Two 50 W motors lie side by side across a robot's forearm, pointing opposite ways, each with its belt outside. Design one mount that serves both, 2,000 a year.

From the motor's axis, x along the belt, y across it:
- Ledges: a seat 81 mm wide in y, open in the middle over y ±29, with M4 threads at (0, ±35).
- Motor: flange 40 mm square and 5 mm thick, flush with the ledge from inside; pilot 30 mm, 2.5 mm high; four 4.5 mm holes on a 46 mm circle, on the diagonals.
- The other motor's tail comes up through the same opening; its near side is 25.8 mm away in x. It is on the belt's side for one motor and on the far side for the other.
- The belt may run as low as 4.9 mm above the ledge.

Belt pull reaches 42 N; the motor weighs 0.52 kg. Tensioning needs 3 mm of travel.

Since the neighbour's tail can be on either side, the plate is symmetrical: 41 mm wide and 80 mm long, a bridge over the opening. Half of 41 plus 1.5 mm of travel is 22 mm, which leaves 3.8 mm to the tail, or 2.3 mm if that motor has slid this way too. Lengthwise it has 0.5 mm at each end of the seat.

The belt settles the thickness. At 4 mm it clears the plate by 0.9 mm even when it has run to one side; 5 mm would rub. Steel, S235, makes the most of that: M4 threads cut straight into the plate get one diameter of depth, and two of them on a diagonal hold the motor.

The blank is cut by laser. The 30 mm pilot hole is then bored, as it places the pulley, and the plate is zinc-plated. A slot near each end, 4.5 mm wide, runs along the belt and gives the 3 mm of travel. Friction under two M4 screws, about 1,200 N at 4 kN each, holds 42 N easily.

The model, in build123d:

```python
"""Wrist motor plate."""

import math
from typing import NamedTuple
from build123d import *

UP = (0, 0, 1)
REAR = (1, 0, 0)
RIGHT = (0, 1, 0)
PITCH = {3: 0.5, 4: 0.7, 5: 0.8, 6: 1, 8: 1.25, 10: 1, 16: 1}


class Holes(NamedTuple):
    """Drilled holes that start at points on a face whose normal is out. kind: "plain", "blind", "reamed", "tapped" (blind) or "tapped through"."""
    points: list
    out: tuple
    d: float
    depth: float
    kind: str = "plain"


class Bore(NamedTuple):
    """A stepped, flat-bottomed bore: steps are (diameter, depth), lead is the chamfer at its mouth."""
    points: list
    out: tuple
    steps: list
    lead: float = 0


class Recess(NamedTuple):
    """A flat-bottomed ring groove in a face."""
    points: list
    out: tuple
    inner: float
    outer: float
    depth: float


def ring(pcd, count, start=0, centre=(0, 0)):
    turns = [math.radians(start + 360 * k / count) for k in range(count)]
    return [(centre[0] + pcd / 2 * math.cos(a), centre[1] + pcd / 2 * math.sin(a)) for a in turns]


def on_z(z, points):
    return [(x, y, z) for x, y in points]


def paired(points):
    """The points and their mirror images about the first axis."""
    return [*points, *[(p[0], -p[1], *p[2:]) for p in points[::-1] if p[1]]]


WRIST_PLATE_EAR = 35


class Motor(NamedTuple):
    square: float
    length: float
    flange: float
    pilot: float
    pcd: float
    shaft: float
    shaft_length: float
    rotor: tuple  # diameter, length
    brake: float  # length
    encoder: float  # length


MOTORS = {400: Motor(60, 121, 10, 50, 70, 14, 19, (30, 45), 26, 26), 200: Motor(60, 103, 10, 50, 70, 14, 19, (30, 27), 26, 26), 50: Motor(40, 78, 5, 30, 46, 8, 12.8, (18, 18), 20, 24)}
WRIST_PLATE_T = 4
TENSION = 3
CUT = Mode.SUBTRACT


def shape(corners):
    """A polygon; a corner (u, v, r) is rounded."""
    points, runs = [Vector(*c[:2]) for c in corners], []
    for k, (corner, p) in enumerate(zip(corners, points)):
        a, b = (points[k - 1] - p).normalized(), (points[(k + 1) % len(points)] - p).normalized()
        if len(corner) < 3:
            runs.append([p])
            continue
        r, half = corner[2], math.acos(a.dot(b)) / 2
        runs.append([p + a * (r / math.tan(half)), p + (a + b).normalized() * (r / math.sin(half) - r), p + b * (r / math.tan(half))])
    return closed(runs)


def wrapped(circles, inset=0):
    """The outline that runs anticlockwise round circles (u, v, r); a negative r is a hollow."""
    circles, normals, runs = [(Vector(u, v), r - inset) for u, v, r in circles], [], []
    for (p, r), (q, s) in zip(circles, circles[1:] + circles[:1]):
        normals.append(math.atan2((q - p).Y, (q - p).X) - math.acos((r - s) / (q - p).length))
    for k, (p, r) in enumerate(circles):
        sweep = (normals[k] - normals[k - 1]) % math.copysign(2 * math.pi, r)
        runs.append([p + Vector(math.cos(a), math.sin(a)) * r for a in (normals[k - 1] + sweep * f for f in (0, 0.5, 1))])
    return closed(runs)


def closed(runs):
    """A face from single points and three-point arcs, joined by lines."""
    edges = []
    for run, following in zip(runs, runs[1:] + runs[:1]):
        if len(run) == 3:
            edges.append(Edge.make_three_point_arc(*run))
        if (run[-1] - following[0]).length > 1e-6:
            edges.append(Edge.make_line(run[-1], following[0]))
    face = Face(Wire(edges))
    return face if face.normal_at().Z > 0 else closed([run[::-1] for run in runs[::-1]])


def disc(d, centre=(0, 0)):
    return Face(Wire.make_circle(d / 2, Plane((*centre, 0))))


def oblong(u0, u1, v0, v1, r=0):
    return shape([(u, v, r) if r else (u, v) for u, v in ((u0, v0), (u1, v0), (u1, v1), (u0, v1))])


def slot(at, width, length, angle=0):
    """A round-ended slot that runs from a point."""
    far = (at[0] + length * math.cos(math.radians(angle)), at[1] + length * math.sin(math.radians(angle)))
    return wrapped([(*at, width / 2), (*far, width / 2)])


def spun(corners):
    """A half section (r, z) revolved about z."""
    return Solid.revolve(Plane.XZ * shape(corners), 360, Axis.Z)


def seat(at, out, x=None):
    """The place of a piece whose z points along out."""
    return Location(Plane(at, x_dir=x or (REAR if abs(out[0]) < 0.1 else RIGHT), z_dir=out))


def drill_depth(holes):
    return holes.depth + 1.6 * PITCH[holes.d]


def machine(*features):
    """Cuts Holes, Bores and Recesses into the part that is being built."""
    tools = []
    for f in features:
        if isinstance(f, Bore):
            r, tops = f.steps[0][0] / 2, [f.lead] + [depth for _, depth in f.steps]
            section = [(r + f.lead, 0)] * bool(f.lead) + [p for (d, depth), top in zip(f.steps, tops) for p in ((d / 2, -top), (d / 2, -depth))] + [(0, -tops[-1])]
        elif isinstance(f, Recess):
            section = [(f.outer / 2, 0), (f.outer / 2, -f.depth), (f.inner / 2, -f.depth)]
        elif f.kind == "tapped":
            core = (f.d - PITCH[f.d]) / 2
            section = [(f.d / 2, 0), (f.d / 2, -f.depth), (core, -f.depth), (core, -drill_depth(f)), (0, -drill_depth(f) - core * math.tan(math.radians(20)))]
        elif f.kind == "blind":
            section = [(f.d / 2, 0), (f.d / 2, -f.depth), (0, -f.depth - 0.3 * f.d)]
        elif f.kind == "reamed":
            core = f.d / 2 - 0.1
            section = [(f.d / 2, 0), (f.d / 2, -f.depth), (core, -f.depth), (core, -f.depth - 0.6), (0, -f.depth - 0.6 - core * math.tan(math.radians(20)))]
        else:
            section = [(f.d / 2, 0), (f.d / 2, -f.depth), (0, -f.depth)]
        tool = spun([(section[-1][0], 0), *section])
        tools += [tool.moved(seat(p, f.out)) for p in f.points]
    add(tools, mode=CUT)


def motor_seat(watts, thickness, count):
    """The pilot bore and the threads for a motor's flange."""
    motor = MOTORS[watts]
    corners = ring(motor.pcd, 4, 45)
    return [Bore([(0, 0, thickness)], UP, [(motor.pilot, thickness)]), Holes(on_z(thickness, corners[::2] if count == 2 else corners[:count]), UP, 4, thickness, "tapped through")]


SMALL_MOTOR_SEAT = motor_seat(50, WRIST_PLATE_T, 2)


def tension_slots(points, angle):
    back = Vector(TENSION / 2, 0).rotate(Axis.Z, angle)
    return [slot((u - back.X, v - back.Y), 4.5, TENSION, angle) for u, v in points]


outline = oblong(-20.5, 20.5, -40, 40, 5)
thickness = WRIST_PLATE_T
cutouts = tension_slots(paired([(0, WRIST_PLATE_EAR)]), 0)
holes = ()
d = 4.5
features = SMALL_MOTOR_SEAT

with BuildPart() as sheet:
    with BuildSketch():
        add(outline)
        if cutouts or holes:
            add([*cutouts, *(disc(d, at) for at in holes)], mode=CUT)
    extrude(amount=thickness)
    if features:
        machine(*features)

result = sheet.part
```
